The outer winding of each transformer coil takes the 600 V supply.

- 25 A continuous, 60 Hz, 3.75 V a turn. Taps for 570, 585, 600, 615 and 630 V.
- Average rise: 115 K at most, cooled through resin. The transformer may lose 800 W in all.
- Datum: the leg's axis, at mid-height. The insulation beneath measures 190 x 121 mm, centred 2.5 mm to the right, and is 320 mm high.
- Coils stand 165 mm apart, with a 3 mm barrier and 2 mm of resin each side of it between them.
- Tap tabs, 6 mm wide, are welded on the left, 114 mm out, at 18, 6, -6, -18 and -30 mm to the rear. They leave at the top.
- The start meets a 6 x 3 mm aluminium blade, whose outer face is 131 mm left, 30 mm to the rear and from 174 mm up.
- A clamp begins 180 mm up and reaches 109 mm left.
- 900 a year.

At 3.75 V a turn the taps fall on turns 152, 156, 160, 164 and 168. I wind 168 turns as six layers of 28. All five taps then lie in the outer layer, where tabs can be welded on. With an even number of layers, start and finish are both at the top.

The conductor is enamelled aluminium strip, 10 x 2.65 mm, at 25 / 26.5 = 0.94 A/mm². A turn averages 0.64 m, so 160 turns lose 25² x 160 x 0.64 x 0.042 / 26.5 = 101 W. Copper of equal resistance would weigh twice as much. Up to 2 x 28 x 3.75 = 210 V stands between layers, so aramid parts them.

The winding is 300 mm high and 157 mm along the core, within the 158 mm available.

The start's 6 x 3 mm tab rises from the inner layer, crosses the coil's end 14 mm below the clamp and turns up 22 mm outside it. Each tapped turn is lifted 0.5 mm over a mica pad, which shields the layer beneath from welding heat.

CAD program (build123d, mm):

```python
"""Primary winding. Six layers of 28 turns of enamelled aluminium strip with aramid between them, wound the same way round as the secondary; 600 V, 25 A on 160 turns.
A tab on the strip's start is taped, and led up out of the inner layer and over the coil's end; it is drawn as part of the winding"""

from build123d import *

LINE_VOLTS = 600
VOLTS_A_TURN = 3.75
TAP_VOLTS = (570, 585, LINE_VOLTS, 615, 630)
LEG_W = 70
STACK = 132
WINDING_H, PACKING_H = 300, 10
COIL_H = WINDING_H + 2 * PACKING_H
BAR_T = 3
TAB_W = 6
TAB_T = 3
TAIL_T = 1
TAP_LIFT = 0.5
BARRIER = (24.5, 25.5, 2 * BAR_T, TAIL_T)
PRIMARY = (25.5, 43.5, 2 * BAR_T, TAIL_T + TAB_T)
TAP_TURNS, PRIMARY_STRIP = [round(volts / VOLTS_A_TURN) for volts in TAP_VOLTS], (10, 2.65)
LAYER_TURNS = 28
TAP_HEIGHTS = [WINDING_H * (0.5 - (max(TAP_TURNS) - turns + 0.5) / LAYER_TURNS) for turns in TAP_TURNS]
TAB_RISE, TAB_PROUD, TAB_CRANK, TAB_PITCH = 6, 24, 17, 12
PRIMARY_X = -(STACK / 2 + PRIMARY[1] + PRIMARY[3] + TAP_LIFT)
TAB_OFFSETS = [(len(TAP_TURNS) / 2 - k) * TAB_PITCH for k in range(len(TAP_TURNS) + 1)]  # the start, then the taps


def bent_section(points, t, r):
    """Section of a strip with square bends of inside radius r. One face follows the points, and the metal lies to their left."""
    points = [Vector(p) for p in points]
    ways = [(b - a).normalized() for a, b in zip(points, points[1:])]
    lefts = [Vector(-w.Y, w.X) * t for w in ways]
    shifts = [lefts[0], *(a + b for a, b in zip(lefts, lefts[1:])), lefts[-1]]
    others = [p + s for p, s in zip(points, shifts)]
    with BuildSketch(mode=Mode.PRIVATE) as section:
        Polygon(*points, *reversed(others), align=None)
        for k in range(1, len(points) - 1):
            turns_left = ways[k - 1].cross(ways[k]).Z > 0
            for corner, outside in ((points[k], turns_left), (others[k], not turns_left)):
                fillet(section.vertices().sort_by_distance(corner)[0], r + t if outside else r)
    return section.sketch


def coil_layer(layer, height):
    """One layer of a rectangular coil round a leg that stands along z."""
    inner, outer, right, left = layer
    with BuildPart() as ring:
        with BuildSketch():
            with Locations(((right - left) / 2, 0)):
                for build, mode in ((outer, Mode.ADD), (inner, Mode.SUBTRACT)):
                    RectangleRounded(STACK + 2 * build + right + left, LEG_W + 2 * build, build + 1, mode=mode)
        extrude(amount=height / 2, both=True)
    return ring.part


def tab_path(x, lap):
    """Up a layer's face, and over the coil's end to clear the clamp."""
    out = PRIMARY_X - TAB_CRANK
    return [(across, COIL_H / 2 + up) for across, up in ((x, -lap), (x, TAB_RISE), (out, TAB_RISE), (out, TAB_PROUD))]


start = tab_path(-STACK / 2 - BARRIER[1] - BARRIER[3], PACKING_H + PRIMARY_STRIP[0])
with BuildPart() as winding:
    add(coil_layer(PRIMARY, WINDING_H))
    extrude(Plane.XZ.offset(-TAB_OFFSETS[0]) * bent_section(start, TAB_T, TAB_T), TAB_W / 2, both=True)
    # Each tapped turn is bared, and lifted over a mica pad that keeps the welding heat off the layer beneath; both are drawn as one boss
    with BuildSketch(Plane.YZ.offset(PRIMARY_X)):
        with Locations(*zip(TAB_OFFSETS[1:], TAP_HEIGHTS)):
            Rectangle(TAB_W, PRIMARY_STRIP[0])
    extrude(amount=TAP_LIFT)

result = winding.part
```
